A bench pump for acids stands on two feet, one against each end plate. Each carries half of 20 kg, about 100 N, in acid fume at up to 50 °C.

Positions are from the pump's axis and the plate's outer face.

- Bench: 106 mm below the axis. Two M8 bolts, 100 mm apart and about 22 mm out.
- End plate: 202 mm square, with tapped M8 holes 40 mm either side and 73 mm below. The screw heads are 19 mm across.
- Rod caps: 28 mm across, 77.8 mm either side and 77.8 mm below, reaching 29.5 mm out.
- Leak nipples: 11 mm either side and 80 mm below. Each has a shoulder 21 mm across and 3 mm thick against the plate, then a 16.7 mm stem. The foot must stop them from unscrewing.

The pump may reach 65 mm beyond each plate. Make it for 400 a year.

I mill the foot from PP plate as an L: a 10 mm wall against the end plate and a 6 mm base on the bench. PP withstands the fume and needs no coat.

If the base alone carried 100 N at the bolts, 12 mm from the wall, it would see 100 × 12 / (202 × 6² / 6) = 1 MPa.

The wall is 49 mm high, which leaves 6 mm of material above the 29 mm holes for the rod caps. The base reaches 34 mm out, so the caps end within it.

Slots 10 mm wide, open at the outer edge, take the M8 bolts and allow for error along the pump.

A pocket 3.3 mm deep in the back holds both nipple shoulders with 0.3 mm of play. The stems pass through 18 mm holes, too small for the shoulders, so the nipples can't back out. The heads of the two fixing screws stay exposed.

The part in CadQuery (millimetres):

```python
"""Foot."""

from math import cos, radians, sin
import cadquery as cq

AXIS_H = 106
DIAGONAL = 45
PLATE_W = 202
TIE_CIRCLE = 220
FOOT_H, FOOT_W, FOOT_WALL, FOOT_BASE, FOOT_CAP_HOLE = 49, 34, 10, 6, 29
SLOT_X, SLOT_W, SLOT_Z, FOOT_R, FOOT_EDGE = 50, 10, 22, 1.5, 1
FOOT_SCREWS = [(side * 40, -73) for side in (-1, 1)]
LEAK_X, LEAK_Y = 11, -80
LEAK_PORTS = [(side * LEAK_X, LEAK_Y) for side in (-1, 1)]
FOOT_RECESS_D, FOOT_RECESS_L = 20, 1
FOOT_SCREW_HOLE = 9
NIPPLE_HOLE = 18
FOOT_POCKET_W = 22
FOOT_POCKET_L = 3.3


def on_circle(d, count, start):
    return [(d / 2 * cos(radians(start + 360 * k / count)), d / 2 * sin(radians(start + 360 * k / count))) for k in range(count)]


TIES = on_circle(TIE_CIRCLE, 4, DIAGONAL)

base = cq.Workplane("XY", origin=(0, -AXIS_H, 0))
outline = (
    base.center(0, FOOT_H / 2)
    .rect(PLATE_W, FOOT_H)
    .extrude(FOOT_W)
    .edges("|Z")
    .fillet(FOOT_R)
)
foot = (
    base.box(PLATE_W, FOOT_H, FOOT_WALL, centered=(True, False, False))
    .union(base.box(PLATE_W, FOOT_BASE, FOOT_W, centered=(True, False, False)))
    .edges("(|X and >Y and (not <Z)) or (|Y and >Z)")
    .chamfer(FOOT_EDGE)
    .intersect(outline)
)

foot = (
    foot.copyWorkplane(cq.Workplane("XY", origin=(0, 0, FOOT_WALL)))
    .pushPoints(TIES[2:])
    .hole(FOOT_CAP_HOLE)
    .pushPoints(FOOT_SCREWS)
    .cboreHole(FOOT_SCREW_HOLE, FOOT_RECESS_D, FOOT_RECESS_L)
    .pushPoints(LEAK_PORTS)
    .hole(NIPPLE_HOLE)
)

# pocket for the nipples' shoulders
foot = (
    foot.copyWorkplane(cq.Workplane("XY"))
    .pushPoints([(0, LEAK_Y)])
    .slot2D(2 * LEAK_X + FOOT_POCKET_W, FOOT_POCKET_W)
    .cutBlind(FOOT_POCKET_L)
)

# open slots for M8 bolts
foot = (
    foot.copyWorkplane(cq.Workplane("XZ", origin=(0, -AXIS_H, 0)))
    .pushPoints([(-SLOT_X, FOOT_W), (SLOT_X, FOOT_W)])
    .slot2D(2 * (FOOT_W - SLOT_Z) + SLOT_W, SLOT_W, 90)
    .cutBlind(-FOOT_BASE)
)

result = foot
```
